Extraction hose has to join the flat aluminium top of a dust hood, in two places per machine, so 400 stubs a year. Each stands in a 52.2 mm hole in a 6 mm plate and is fixed there for good.

The hose has a 50.8 mm bore and is held by a band clamp 12 mm wide. It carries wood dust and chips and gets tugged as the spindle moves. Underneath, nothing should stick out below the plate where chips could catch. On top, the edge of a screw head lies 31 mm from the hole's centre, and the stub has to stay clear of it. Keep the way through as wide as you can.

PVC hollow bar is close to the shape already, so I turn the stub from that and glue it in. A 52 mm neck fills the plate's 6 mm and ends flush underneath, with 0.1 mm all round for glue. A flange 61 mm across and 6 mm high rests on the plate and steadies the stub against a sideways tug; it passes the screw head with 0.5 mm to spare. An upward pull is left to the glue: it grips some 850 mm² round the neck, and even at 1 N/mm² that holds 850 N, far more than a hose's tug.

Above it a 55 mm shoulder stops the hose 17 mm up. The hose's seat is 51.4 mm across, 0.6 mm over the hose's bore, so it goes on snugly. It is 28 mm long, more than twice the band's width, and its last 2 mm taper to 48.8 mm to start the hose.

The bore is 45 mm straight through, without a step for chips. That leaves a 3.2 mm wall under the band clamp. The flange's upper rim is rounded 2.5 mm.

CAD program (build123d, mm):

```python
"""Spigot."""

from build123d import *

EDGE = 0.5
HOSE_BORE = 50.8
SPIGOT_BORE = 45
SHOE_T = 6
SPIGOT_FLANGE = (61, 6)
SPIGOT_BODY = (55, 17)
SPIGOT_TOP = 45
SPIGOT_PILOT = 52


def turned(*points):
    """Revolves an outline of (radius, z) about z."""
    with BuildSketch(Plane.XZ) as half:
        Polygon(*points, align=None)
    revolve(half.sketch, Axis.Z)


SPIGOT = [(SPIGOT_PILOT / 2 - EDGE, -SHOE_T), (SPIGOT_PILOT / 2, EDGE - SHOE_T), (SPIGOT_PILOT / 2, 0), (SPIGOT_FLANGE[0] / 2, 0),
          (SPIGOT_FLANGE[0] / 2, SPIGOT_FLANGE[1]), (SPIGOT_BODY[0] / 2, SPIGOT_FLANGE[1]), (SPIGOT_BODY[0] / 2, SPIGOT_BODY[1]),
          (HOSE_BORE / 2 + 0.3, SPIGOT_BODY[1]), (HOSE_BORE / 2 + 0.3, SPIGOT_TOP - 2), (HOSE_BORE / 2 - 1, SPIGOT_TOP)]
SPIGOT_ROUND = 2.5

with BuildPart() as spigot:  # for 2 inch hose
    turned((SPIGOT_BORE / 2, -SHOE_T), *SPIGOT, (SPIGOT_BORE / 2, SPIGOT_TOP))
    fillet(spigot.edges().filter_by(GeomType.CIRCLE).group_by(SortBy.RADIUS)[-1].sort_by(Axis.Z)[-1], SPIGOT_ROUND)

result = spigot.part
```
